A driverless sweeper carries a lidar low on its nose. This part joins the lidar's bracket to the front of the frame. Heights are above the road; sideways positions are from the machine's centreline.

- Frame: two upright steel tubes, 20 deep and 40 wide, with their inner faces 155 mm to each side. They run from 153 to 420 high.
- Bracket: 92 mm wide, with a flat back from 266 to 352 high. Two M6 screws sit 34 mm to each side, 342 high.
- The screws are driven from the front; nobody can reach behind once the body is on.
- Lidar and bracket weigh 1.4 kg, about 60 mm ahead of the part. Allow five times their weight over rough ground.
- The lidar's cable, 5.6 mm thick, must be held 75 mm to the right, 290 high.
- Rain and road dirt. 200 a year.

The part has to bridge 310 mm between two tubes and give the bracket a flat seat. A plain plate does both, so I laser cut it from 3 mm S235, weld it between the tubes and powder coat it with the frame.

It is 310 wide, to fill the gap, and runs from 262 to 380 high, so the bracket's whole back bears on it. Five times 1.4 kg is 69 N, and at 60 mm that tips the bracket with 4.1 Nm. Over the 76 mm from the screws down to the foot of the flat back this becomes a pair of 54 N forces. On a 40 mm strip held at both ends, 54 × 310 / 8 / 60 gives about 35 MPa.

Three millimetres would hold only three turns of an M6 thread. The two screw holes are therefore 6.6 mm clearance holes, with nuts welded behind. Two 7 mm holes, 16 mm apart, take a cable tie round the lidar's lead.

The part in build123d (millimetres):

```python
"""Nose plate, drawn lying flat: x runs to the machine's right from its centreline, y is the height above the road, and z points rearward."""

from build123d import *

LEFT, RIGHT = SIDES = (-1, 1)
CLEAR = {3: 3.4, 4: 4.5, 5: 5.5, 6: 6.6, 8: 9, 10: 11}  # clearance holes; a hole at the screw's own size is tapped
FLAT_RAIL = (20, 40, 2)
TUNNEL_T = 3
POST_Y = 175
NOSE_PLATE_Z = (262, 380)
NOSE_SCREWS = [(-34, 342), (34, 342)]
NOSE_TIE = (75, 290)


def pierce(diameter, points):
    """Round holes in the sketch that is being drawn."""
    with Locations(list(points)):
        Circle(diameter / 2, mode=Mode.SUBTRACT)


with BuildPart() as plate:
    with BuildSketch():
        with Locations((0, sum(NOSE_PLATE_Z) / 2)):
            Rectangle(2 * POST_Y - FLAT_RAIL[1], NOSE_PLATE_Z[1] - NOSE_PLATE_Z[0])
        pierce(CLEAR[6], NOSE_SCREWS)
        pierce(7, [(NOSE_TIE[0] + side * 8, NOSE_TIE[1]) for side in SIDES])
    extrude(amount=TUNNEL_T)

result = plate.part
```
